Eight UV tubes light a window from below. This part carries them, throws their light upward and keeps it away from the vents in the case's floor.

Datum: the middle of the surface that the lamp holders stand on. Inside, the case measures 251 × 340 mm. The window's ledge is 62 mm above datum, and a switch body on one long wall reaches up to 4 mm below it. The tubes lie along the 340 mm direction at 30 mm pitch, symmetrical about the middle, with their axes 18 mm up. Their sixteen holders snap into 1 mm sheet. Each has a foot 12 × 7 mm, centred 149 mm from the middle.

M3 screws come through the case's two long walls, 120 mm either side of the middle and 35 mm up. An earth wire, 2 mm thick, must pass up between this part and a short wall. The tubes give off 32 W at a time. 300 a year.

Polished aluminium reflects UV well, better than stainless steel, and the holders ask for 1 mm sheet. So it is 1 mm 5052-H32, laser cut, folded into an open box and polished.

Four walls do two jobs. They return light that would leave sideways, which helps the window's edges, and they screen the case's floor. They rise 54 mm above datum, well over the tubes' tops at 26 mm, and end 8 mm under the ledge.

The box is 250.4 mm long, 0.3 mm clear of the case at each screwed wall, so it drops in freely. The screws then draw each wall out by up to 0.3 mm. It only springs: that takes about 26 MPa at the fold, and the sheet yields at some 160 MPa. Across, it is 334 mm wide. That leaves 3 mm a side, room for the 2 mm earth wire.

Sixteen slots of 12.2 × 7.2 mm take the holders' feet with 0.1 mm all round, and the holders then cover them. Four holes in the walls take self-clinching M3 nuts, because 1 mm sheet can't hold a thread.

The part in FreeCAD (millimetres):

```python
"""Reflector. Its four walls even out the field, and keep unfiltered light from the vents."""

import FreeCAD as App
import Part
from FreeCAD import Vector

T = 1.5
THIN = 1
CASE_L = 254
REFLECTOR_W = 334
REFLECTOR_H = 55
TUBE_PITCH = 30
TUBE_L = 288
FIT = 0.3
CLINCH_M3 = 4.2
X = Vector(1, 0, 0)
Z = Vector(0, 0, 1)


def both(size):
    return -size / 2, size / 2


TUBES_X = [(k - 3.5) * TUBE_PITCH for k in range(8)]
HOLDERS = [(x, s * (TUBE_L / 2 + 0.5 + 4.5)) for x in TUBES_X for s in (-1, 1)]
REFLECTOR_SCREWS = [Vector(s * (CASE_L / 2 - T - FIT), y, 35) for s in (-1, 1) for y in both(240)]


def centred_box(length, width, height, x=0, y=0, z=0):
    """A box centred on x and y, standing on z."""
    return Part.makeBox(length, width, height, Vector(x - length / 2, y - width / 2, z))


def rounded_block(width, length, height, z, radius):
    """A box along Y, with its two long bottom edges rounded."""
    block = centred_box(width, length, height, z=z)
    edges = [
        e for e in block.Edges
        if abs(e.CenterOfMass.z - z) < 1e-6 and abs(abs(e.CenterOfMass.x) - width / 2) < 1e-6
    ]
    return block.makeFillet(radius, edges)


def channel(width, height, t, length):
    """Sheet bent to a channel along Y, with an inside radius of its thickness."""
    outside = rounded_block(width, length, height, 0, 2 * t)
    inside = rounded_block(width - 2 * t, length + 2, height, t, t)
    return outside.cut(inside)


def pan(length, width, height, t):
    """A box folded up from z = 0. Its corners are left open."""
    corner = t + 0.6
    parts = [channel(width, height, t, length - 6 * t).rotated(Vector(0, 0, 0), Z, 90)]
    for x in both(length - t):
        parts.append(centred_box(t, width - t - corner, height - 3 * t, x=x, z=3 * t))
    for y in both(width - t):
        parts.append(centred_box(length - t - corner, t, height - 3 * t, y=y, z=3 * t))
    return channel(length, height, t, width - 6 * t).multiFuse(parts).removeSplitter()


def drills(places, d, reach=4):
    return [Part.makeCylinder(d / 2, 2 * reach, p - X * reach, X) for p in places]


reflector = pan(CASE_L - 2 * (T + FIT), REFLECTOR_W, REFLECTOR_H, THIN).translated(Vector(0, 0, -THIN))
openings = [centred_box(12.2, 7.2, 4, x, y, -2) for x, y in HOLDERS]
reflector = reflector.cut(openings + drills(REFLECTOR_SCREWS, CLINCH_M3))

result = reflector.removeSplitter()
Part.show(result)
```
